One side of a robot's wrist is an open tray of cables and plugs, and this part closes it to IP67. Work from the tilt axis and the housing's flat joint face. The screw line on that face is a half circle of 90 mm radius about the axis, two straight sides 180 mm apart, and a far end 500 mm from the axis with corners of 50 mm radius. Ten M6 threads are spread evenly along it, about 142 mm apart; with the forearm level, the first is 28.4 mm round the half circle from its upper end. A gasket, 0.8 mm when squeezed, lies between.

Cables and their clips stand up to 45 mm above the joint face. The wrist is at the end of a 3 m arm, so mass counts, and it brushes past luggage and gets hosed down. Fitters open it to reach the plugs. Make it for 1,500 wrists a year.

A shallow lid about 608 × 198 mm, with a stiff rim and sloping sides, suits sand casting in A356 at this volume. One core forms the inside. Only the joint face is skimmed and the holes drilled and spot-faced.

The inside is 54 mm deep, which with the gasket leaves about 10 mm over the highest clip. The front wall is 6 mm. The sides slope inward to the top, so luggage slides off and the pattern draws.

At the joint the rim is 18 mm wide, 9 mm each side of the screw line, so the gasket seals inside and outside every screw. The M6 screws bear on seats 14 mm above the joint, at the foot of scallops in the side. That keeps the screws short and within reach of a straight key, and the thick rim under them spreads their force along the 142 mm between screws.

The part in CadQuery (millimetres):

```python
"""Cable cover. The tilt axis is the y axis; the joint face lies on y = 140, and the cover rises from it along +y.
x runs to the far end of the screw line, and z is up with the forearm level."""

import math
import cadquery as cq

STOCK = 3  # on the milled faces of castings
CLEAR = 6.6  # M6 screws
CHEEK_FACE = 140
CABLE_RIM = [(0, 0, 90), (450, -40, 50), (450, 40, 50)]
# evenly spaced round the rim
CABLE_SCREWS = [
    (-27.9, 85.6), (-85.4, -28.5), (29.6, -90), (171.6, -90), (313.6, -90),
    (455.6, -89.7), (500, 29), (397.6, 90), (255.6, 90), (113.6, 90),
]


def side(y):
    """Sketch plane (x, z)."""
    return cq.Workplane("XZ", origin=(0, y, 0))


def sketch(y, circles, grow=0):
    """The outline round circles (u, v, radius), grown all round."""
    pairs = zip(circles, [*circles[1:], circles[0]])
    normals = [
        math.atan2(d - b, c - a) - math.acos((p - q) / math.hypot(c - a, d - b))
        for (a, b, p), (c, d, q) in pairs
    ]
    wire = side(y)
    for k, (u, v, r) in enumerate(circles):
        start = normals[k - 1]
        sweep = (normals[k] - start) % math.tau
        first, middle, last = (
            (u + (r + grow) * math.cos(t), v + (r + grow) * math.sin(t))
            for t in (start, start + sweep / 2, start + sweep)
        )
        wire = wire.lineTo(*first) if k else wire.moveTo(*first)
        wire = wire.threePointArc(middle, last)
    return wire.close().val()


def lofted(*wires):
    """A body through outlines."""
    return cq.Workplane(obj=cq.Solid.makeLoft(list(wires), True))


def scallop(x, z, r, top, floor):
    """Recess down the cover's side, to the seat of a screw."""
    if x < 0:
        u, v, reach = 0, 0, 90 + 20
    else:
        u, v, reach = min(x, 450), max(-40, min(z, 40)), 50 + 20
    scale = reach / math.hypot(x - u, z - v)
    circles = [(x, z, r), (u + (x - u) * scale, v + (z - v) * scale, r + 3)]
    widening = (top - floor) * math.tan(math.radians(1.5))
    return lofted(sketch(floor, circles), sketch(top, circles, widening))


def cable_cover_skin():
    shoulder = CHEEK_FACE + 14
    cover = (
        lofted(
            sketch(CHEEK_FACE - STOCK, CABLE_RIM, 9),
            sketch(shoulder, CABLE_RIM, 8),
            sketch(200, CABLE_RIM, -16),
        )
        .edges()
        .filter(lambda e: abs(e.Center().y - shoulder) < 0.001)
        .fillet(6)
        .edges(">Y")
        .fillet(14)
    )
    for x, z in CABLE_SCREWS:
        cover = cover.cut(scallop(x, z, 5.7, 201, CHEEK_FACE + 16))
    return cover


def cable_cover_room():
    return (
        lofted(
            sketch(CHEEK_FACE - STOCK, CABLE_RIM, -9),
            sketch(CHEEK_FACE + 32, CABLE_RIM, -10.5),
            sketch(194, CABLE_RIM, -20),
        )
        .edges(">Y")
        .fillet(9)
    )


joint_face = side(CHEEK_FACE).center(200, 0).rect(800, 300).extrude(STOCK + 1)
holes = side(CHEEK_FACE - 1).pushPoints(CABLE_SCREWS).circle(CLEAR / 2).extrude(-16)
seats = side(CHEEK_FACE + 14).pushPoints(CABLE_SCREWS).circle(11 / 2).extrude(-3)

result = cable_cover_skin().cut(cable_cover_room()).cut(joint_face).cut(holes).cut(seats)
```
